A robot's wrist swings between two fork arms. One side hangs on the drive; this part supports the other side in a ball bearing and lets cables through. Distances are from the wrist's side face, outward.

- Wrist: a 45 mm bore in that face, and six M3 threads on a 52 mm circle.
- Bearing: 60 × 78 × 10 mm, from 6 to 16 mm; its inner ring must sit tight and be located here.
- Two flat cables, 11 mm wide, pass along the axis.
- A cable hub, 40 mm across with a 20 mm bore, stands on the outer end at 18 mm and is held by two M3 screws on a 30 mm circle.
- A fixed cable cup begins at 22 mm; screw heads must stay below it.
- Load: 300 N radial, swinging ±130°.
- Yearly need: 300.

Apart from the eight screw holes, every feature is round about one axis, so the part is turned from bar and then drilled. C45 steel grows with the bearing when warm and keeps the fit.

The bearing seat is ground to 60.015 mm, slightly tight. A 64 mm lip, 2 mm thick, stops the ring at 16 mm. A grinding wheel cannot make a sharp corner between seat and lip: it leaves a radius, and one above the ring's own 0.3 mm corner would hold the ring off the lip. So the seat ends at the lip in a relief groove, 2 mm wide and 0.2 mm deep, which leaves 2.1 mm of steel over the screw holes. A spigot of 44.96 mm, 4 mm long, centres the part in the wrist.

Six 3.4 mm holes run the full 18 mm length and leave 2.3 mm of steel under the bearing seat. Their screws' heads stand on the outer face up to 21 mm, 1 mm below the cup. The 22 mm bore passes both flat cables, and two blind M3 threads beside it hold the cable hub.

CAD program (CadQuery, mm):

```python
"""Trunnion."""

import cadquery as cq

LEAD = 0.5  # lead-in chamfer of seats and spigots
PLAY = 0.04  # between spigot and seat; it comes off the spigot, unless that is a bought unit's
BEARING_FIT = 0.015  # ground m5 seat over its bearing's bore
PITCH = {2: 0.4, 3: 0.5, 4: 0.7, 5: 0.8, 6: 1, 8: 1.25, 10: 1.5, 20: 2.5}
CLEAR = {3: 3.4, 4: 4.5, 5: 5.5, 6: 6.6, 8: 9, 10: 11}

J5_BEARING, J5_BEARING_Y = (60, 78, 10), 42  # 6812
TRUNNION_SPIGOT_D, TRUNNION_PCD, TRUNNION_BORE, TRUNNION_LIP = 45, 52, 22, (64, 2)
TRUNNION_RELIEF = (2, 0.2)  # width and depth of the groove at the lip, where the grinding wheel runs out
COIL_HUB_PCD = 30
BODY_HALF_W = 36

TRUNNION_D, TRUNNION_L = J5_BEARING[0] + BEARING_FIT, J5_BEARING_Y + J5_BEARING[2] - BODY_HALF_W

bore_r = TRUNNION_BORE / 2
spigot_r = TRUNNION_SPIGOT_D / 2 - PLAY / 2
seat_r = TRUNNION_D / 2
relief_r = seat_r - TRUNNION_RELIEF[1]
lip_r = TRUNNION_LIP[0] / 2
top = TRUNNION_L + TRUNNION_LIP[1]

TRUNNION_PROFILE = [
    (bore_r, -4 + LEAD),
    (bore_r + LEAD, -4),
    (spigot_r - LEAD, -4),
    (spigot_r, -4 + LEAD),
    (spigot_r, 0),
    (seat_r - LEAD, 0),
    (seat_r, LEAD),
    (seat_r, TRUNNION_L - TRUNNION_RELIEF[0]),
    (relief_r, TRUNNION_L - TRUNNION_RELIEF[0]),
    (relief_r, TRUNNION_L),
    (lip_r, TRUNNION_L),
    (lip_r, top),
    (bore_r + LEAD, top),
    (bore_r, top - LEAD),
]

trunnion = (
    cq.Workplane("XZ")
    .polyline(TRUNNION_PROFILE)
    .close()
    .revolve(360, (0, 0, 0), (0, 1, 0))
    .faces(">Z")
    .workplane(origin=(0, 0, top))
    .polarArray(TRUNNION_PCD / 2, 0, 360, 6)
    .hole(CLEAR[3])
)

# M3 threads, 7 deep, with the drilled hole and its tip below
thread_d, thread_depth = 3, 7
drill_d = thread_d - PITCH[thread_d]
drill_depth = thread_depth + 3 * PITCH[thread_d]
thread = (
    cq.Workplane("XZ")
    .polyline([
        (0, 0.5),
        (thread_d / 2, 0.5),
        (thread_d / 2, -thread_depth),
        (drill_d / 2, -thread_depth),
        (drill_d / 2, -drill_depth),
        (0, -drill_depth - 0.3 * drill_d),
    ])
    .close()
    .revolve(360, (0, 0, 0), (0, 1, 0))
)

result = (
    trunnion
    .cut(thread.translate((COIL_HUB_PCD / 2, 0, top)))
    .cut(thread.translate((-COIL_HUB_PCD / 2, 0, top)))
)
```
